A robot's head turns on a vertical hollow spindle, and this piece joins the two. Datum: the spindle's top face, on its axis. The spindle is 44 mm across there, with a centring spigot 20 mm in diameter and 3 mm high, a 12 mm bore, and six M4 threads on a 34 mm circle. The head's floor is a 4 mm plate with its underside 12 mm above the datum. It has a 20.2 mm centre hole and six 4.5 mm holes on the same circle. Two leads, 5 and 3 mm thick, rise through the middle and bend forward above the floor. A fixed collar round the joint leaves 80 mm across. The head weighs 2.1 kg. It may be pushed sideways with 30 N, 116 mm above the datum, and the drive can twist it with 7.9 N m. 100 a year.

Both neighbours centre on 20 mm features, so the riser is a turned disc with a socket below and a spigot above. The socket clears the spindle's spigot by under 0.1 mm and is 3.5 mm deep, so the faces seat first. The upper spigot stands 5 mm high and passes right through the 4 mm floor.

The same six M4 screws clamp floor, riser and spindle together through plain 4.5 mm holes. The full twist is only 7.9 / (6 × 0.017) = 77 N on each, and the sideways push adds 3.5 N m of tilt.

I make the disc 56 mm across. The head's floor then rests on a wider face than the spindle's own 44 mm, and the collar still has 12 mm of room all round. The 12 mm bore runs on from the spindle, and its top edge is rounded by 1.5 mm where the leads bend. 6061-T6 bar turns cleanly and keeps the head light.

CAD program (build123d, mm):

```python
"""Head riser."""

import math
from build123d import *

CLEAR = {3: 3.4, 3.5: 3.8, 4: 4.5, 4.2: 4.5, 5: 5.5, 6: 6.6, 10: 10.5}
SPINDLE_BORE = 12
SPIGOT_D = 20
SPIGOT_H = 3
FLANGE_PCD = 34
FIT = 0.04
RISER_D = 56
RISER_H = 12
RISER_SPIGOT = 5
DOWN = (Align.CENTER, Align.CENTER, Align.MAX)


def sin(degrees):
    return math.sin(math.radians(degrees))


def cos(degrees):
    return math.cos(math.radians(degrees))


def polar(radius, degrees):
    return radius * cos(degrees), radius * sin(degrees)


def circle_of(pcd, count, start=0):
    return [polar(pcd / 2, start + 360 * k / count) for k in range(count)]


def holes(d, points, plane=Plane.XY, depth=None):
    """Holes that go depth into the plane, or right through a wall that lies at it."""
    with Locations(*[plane.location * Pos(*point) for point in points]):
        Cylinder(d / 2, depth or 30, align=DOWN if depth else Align.CENTER, mode=Mode.SUBTRACT)


def turned(*profile):
    """The section of a round piece, from (radius, z) corners; a third number rounds that corner."""
    with BuildSketch(Plane.XZ) as section:
        with BuildLine():
            Polyline([corner[:2] for corner in profile], close=True)
        make_face()
        for r, z, size in (corner for corner in profile if len(corner) == 3):
            fillet(section.vertices().sort_by_distance((r, z, 0))[0], size)
    return section.sketch


FLANGE_SCREWS = circle_of(FLANGE_PCD, 6)

r, seat, spigot, bore, top = RISER_D / 2, SPIGOT_D / 2 + FIT, SPIGOT_D / 2, SPINDLE_BORE / 2, RISER_H + RISER_SPIGOT
with BuildPart() as riser:
    revolve(turned((seat + 0.5, 0), (r - 0.5, 0), (r, 0.5), (r, RISER_H - 0.5), (r - 0.5, RISER_H), (spigot, RISER_H), (spigot, top - 0.7), (spigot - 0.7, top),
                   (bore, top, 1.5), (bore, SPIGOT_H + 0.5), (seat, SPIGOT_H + 0.5), (seat, 0.5)), Axis.Z)
    holes(CLEAR[4], FLANGE_SCREWS)

result = riser.part
```
